The shell is the turning barrel of a rover's geared wheel hub. All positions are from its inboard end.

- Shaft seal, 110 mm outside and 12 wide, from 2 mm; it runs on a fixed 90 mm track.
- Bearing, 115 × 13 mm, from 15 to 28 mm. Its outer ring mustn't creep at 70 °C.
- Fixed motor housing inside, 102 mm across.
- End cover: 115.95 mm spigot with O-ring, joint face at 127 mm, six M4 screws on a 124 mm circle.
- Wheel rim slides on from outboard to 11 mm; its bore is 136 mm for the first 16 mm, then 133.
- Tyre ring: bore 120.6 mm, against a face at 11 mm, six M4 screws on a 129 mm circle.
- Bearing load 850 N. Mud outside, grease inside. 40 a year.

Seal, bearing and rim must share one axis, so their seats are turned in one holding, from 6061 tube to save boring out a solid.

The bearing seat is 114.93 mm, 0.07 mm tight. Aluminium outgrows steel by 115 × 11.6e-6 × 50 = 0.067 mm over a 50 K rise, so the ring is only just tight at 70 °C. Retaining compound then keeps it from creeping.

Beyond the bearing the bore is 116 mm and the outside 132. The 8 mm wall leaves 2 mm on either side of the cover's M4 threads, or 1.3 mm inside them at the very mouth. At the mouth, a cone 0.7 mm deep and 2 long leads the O-ring in.

The rim sits on a 135.9 mm land, 15 mm long; the rest of the shell clears it. The land's inboard face takes the tyre ring's threads. Ahead of the seal, a 92 mm lip leaves 1 mm round the track and keeps mud off.

CAD program (OpenSCAD, mm):

```openscad
// Hub shell.

$fn = 96;

LEAD = 0.5;  // lead-in chamfer on turned ends and bores
PITCH = 0.7;  // M4 coarse thread
TAP_DRILL = 3.3;
B61818 = [90, 115, 13];
NECK_GRIP = 0.07;
BOLTS = 6;
TRACK_D = 90;
NOSE_D = 120;
NOSE_L = 11;
SHELL_D = 132;
SHELL_BORE = 116;
SEAL_LIP = 2;
LAND_D = 136;
LAND_L = 15;
RIM_PLAY = 0.1;
SHELL_OUTSIDE = [[NOSE_D, NOSE_L], [LAND_D - RIM_PLAY, LAND_L], [SHELL_D, 101]];
SHELL_INSIDE = [[TRACK_D + 2, SEAL_LIP], [110, 13], [B61818[1] - NECK_GRIP, B61818[2]], [SHELL_BORE, 99]];  // the lip before the seal is a labyrinth
SHELL_MOUTH = [0.7, 2];  // 20 degree lead-in for the O-ring: across, along
BEAD_BOLT_R = 64.5;
RIM_BOLT_R = 62;
HUB_TAP = 10;  // depth of the blind threads
eps = 0.01;

// Length of the first n steps.
function length(steps, n) = n == 0 ? 0 : steps[n - 1][1] + length(steps, n - 1);

// Lead-in on the edge of step k towards its neighbour.
function lead_in(steps, k, other, outward) =
    other < 0 || other >= len(steps) ? LEAD
    : max(0, min(LEAD, 0.4 * outward * (steps[k][0] - steps[other][0]) / 2));

// Corners [r, z] along a list of [diameter, length], with a lead-in on every edge that stands out.
function stepped(steps, outward) = [
    for (k = [0 : len(steps) - 1])
        let (
            r = steps[k][0] / 2,
            low = length(steps, k),
            high = length(steps, k + 1),
            a = lead_in(steps, k, k - 1, outward),
            b = lead_in(steps, k, k + 1, outward)
        )
        each concat(
            a > 0 ? [[r - outward * a, low], [r, low + a]] : [[r, low]],
            b > 0 ? [[r, high - b], [r - outward * b, high]] : [[r, high]]
        )
];

module drill(d, depth) {
    translate([0, 0, -depth])
        cylinder(d = d, h = depth + eps);
}

// A blind thread, drilled four pitches deeper.
module tap(size, depth) {
    drill(size, depth);
    drill(TAP_DRILL, depth + 4 * PITCH);
}

SHELL_L = length(SHELL_OUTSIDE, len(SHELL_OUTSIDE));
bore_steps = stepped(SHELL_INSIDE, -1);
SHELL_BORES = concat(
    [for (i = [0 : len(bore_steps) - 3]) bore_steps[i]],
    [[SHELL_BORE / 2, SHELL_L - SHELL_MOUTH[1]],
     [SHELL_BORE / 2 + SHELL_MOUTH[0], SHELL_L]]
);

module shell() {
    difference() {
        rotate_extrude($fn = 360)
            polygon(concat(
                stepped(SHELL_OUTSIDE, 1),
                [for (i = [len(SHELL_BORES) - 1 : -1 : 0]) SHELL_BORES[i]]
            ));
        for (i = [0 : BOLTS - 1])
            rotate(i * 360 / BOLTS) {
                translate([BEAD_BOLT_R, 0, NOSE_L])
                    rotate([180, 0, 0])
                        tap(4, HUB_TAP);
                translate([RIM_BOLT_R, 0, SHELL_L])
                    tap(4, HUB_TAP);
            }
    }
}

shell();
```
